A tilting camera hangs under an aircraft's nose on two trunnions. A bracket behind holds the rear half of each bearing; this part closes them from the front.

Origin in the middle of the tilt axis, x along it, z up, front toward −y, mm. The bracket's joint face is the plane y = 0.
- Trunnions: 6.4 diameter, ending at x = ±13.9. The one at −x is hollow: the camera's lead, 1.4 thick, leaves its end and turns back into the bracket.
- The camera is 24.4 wide. A foam washer, 9.6 outside, must be squeezed to 0.4 on each side of it.
- The camera's top turns at 8.4 radius, the gear teeth on its +x end at 8.5, and its face stands 9 ahead of the axis.
- Screw holes in the bracket for 1.4 tapping screws: x = ±15.3, z = 5.3.
- The aircraft's floor is at z = 16.6; above z = 13 the recess's sides stand at x = ±18.4.
- A gear behind the camera loads one trunnion with up to 2.4 N.

Dust and grass are usual. Yearly need: 100,000.

Both bearings have to close together and stay in line, so one moulding carries both front halves. A wall 1.2 mm thick joins them above the camera. It starts 0.6 mm over the turning radius of the camera's top, 0.5 mm over that of its gear teeth, and ends 0.2 mm under the aircraft's floor.

The cheeks' inner faces stand at x = ±12.6, which leaves 0.4 mm beside the camera for each washer. The half bores are for 6.6 mm, 0.1 mm a side over the trunnions. With 2.4 N at most, ABS is strong enough.

Each cheek is a stepped drum, 8.2 mm in radius at the camera and smaller outward, ending at x = 20.6. It stays behind the camera's face. Below the screws the drums are hollow, with 1.1 mm walls, to keep thick lumps out of the moulding; the hollow at −x also gives the camera's lead room to bend. The screw heads sit in deep counterbores on a 1.2 mm floor, out of the grass.

Outboard of x = 17.6 the hollows run on upward past the counterbores, inside the same 1.1 mm outer walls. If they stopped below the screws there too, each cheek would be solid from x = 16.8 to 19.4 at the screw's height, 2.6 mm thick, and would sink. 0.8 mm stays beside the counterbore.

The part in CadQuery (millimetres):

```python
"""Camera yoke. The front halves of both cheeks, joined by the wall above the camera."""

import math
import cadquery as cq

DRAFT = 1.0
FINE_DRAFT = 0.6
SMALL_CLEAR = 1.6
SMALL_SINK = 3.0
NOSE_FLOOR = 36
TILT_Z = 19.4
CHEEK_INNER, CHEEK_STEPS = 12.6, [(8.2, 18), (6.7, 19.4), (4.8, 20.6)]  # radius and outer x of each step
CHEEK_SCREW, YOKE_SEAT = (15.3, 5.3), 1.2
BRACKET_TOP = NOSE_FLOOR - TILT_Z
YOKE_TOP = BRACKET_TOP - 0.2
CASE_RADIUS = 8.4
CASE_WALL = 1.1
TRUNNION = 6.4
TRUNNION_END = 13.9


def tan(degrees):
    return math.tan(math.radians(degrees))


def both_sides(half):
    """An outline from its right half."""
    return [*half, *[(-x, y) for x, y in reversed(half)]]


def drafted(profile, depth):
    """A prism forward from the split; profile gives its outline at an inset."""
    return (
        cq.Workplane("XZ")
        .polyline(profile(0)).close()
        .workplane(offset=depth)
        .polyline(profile(depth * tan(DRAFT))).close()
        .loft(ruled=True)
    )


def cheek_steps(wall=0.0):
    """The stepped drums of the right cheek, ahead of the split. With wall, their hollows."""
    drums = []
    for radius, end in CHEEK_STEPS:
        x0, x1 = CHEEK_INNER + wall, end - wall
        slab = drafted(lambda s: [(x0 + s, -10 + s), (x1 - s, -10 + s), (x1 - s, 10 - s), (x0 + s, 10 - s)], 10)
        drums.append(cq.Workplane("YZ", origin=(10, 0, 0)).circle(radius - wall).extrude(15).intersect(slab))
    return drums


def yoke_hollows():
    """They stay below the screws, but run on upward outboard of the counterbores."""
    beside, below = CHEEK_SCREW[0] + 2.3, CHEEK_SCREW[1] - 2.5
    round_screws = drafted(
        lambda s: both_sides([(30 - s, -10 + s), (30 - s, 10 - s), (beside + s, 10 - s), (beside + s, below - s)]), 10
    )
    return [hollow.intersect(round_screws) for hollow in cheek_steps(CASE_WALL)]


outer = CHEEK_STEPS[0][1]
arch = CASE_RADIUS + 0.6
yoke = drafted(
    lambda s: both_sides(
        [(CHEEK_INNER + s, arch + s), (CHEEK_INNER + s, 3 + s), (outer - s, 3 + s), (outer - s, YOKE_TOP - s)]
    ),
    YOKE_SEAT,
)
for drum in cheek_steps():
    yoke = yoke.union(drum).union(drum.mirror("YZ"))

trunnion_bore = cq.Workplane("YZ", origin=(12, 0, 0)).circle(TRUNNION / 2 + 0.1).extrude(TRUNNION_END + 0.3 - 12)

# The counterbores widen toward the front.
sink_depth = 10 - YOKE_SEAT
yoke_sink = cq.Workplane(
    obj=cq.Solid.makeCone(
        SMALL_SINK / 2,
        SMALL_SINK / 2 + sink_depth * tan(FINE_DRAFT),
        sink_depth,
        cq.Vector(CHEEK_SCREW[0], -YOKE_SEAT, CHEEK_SCREW[1]),
        cq.Vector(0, -1, 0),
    )
)
screw_hole = cq.Workplane("XZ").moveTo(*CHEEK_SCREW).circle(SMALL_CLEAR / 2).extrude(2)

for hollow in [*yoke_hollows(), trunnion_bore, yoke_sink, screw_hole]:
    yoke = yoke.cut(hollow).cut(hollow.mirror("YZ"))

result = yoke
```
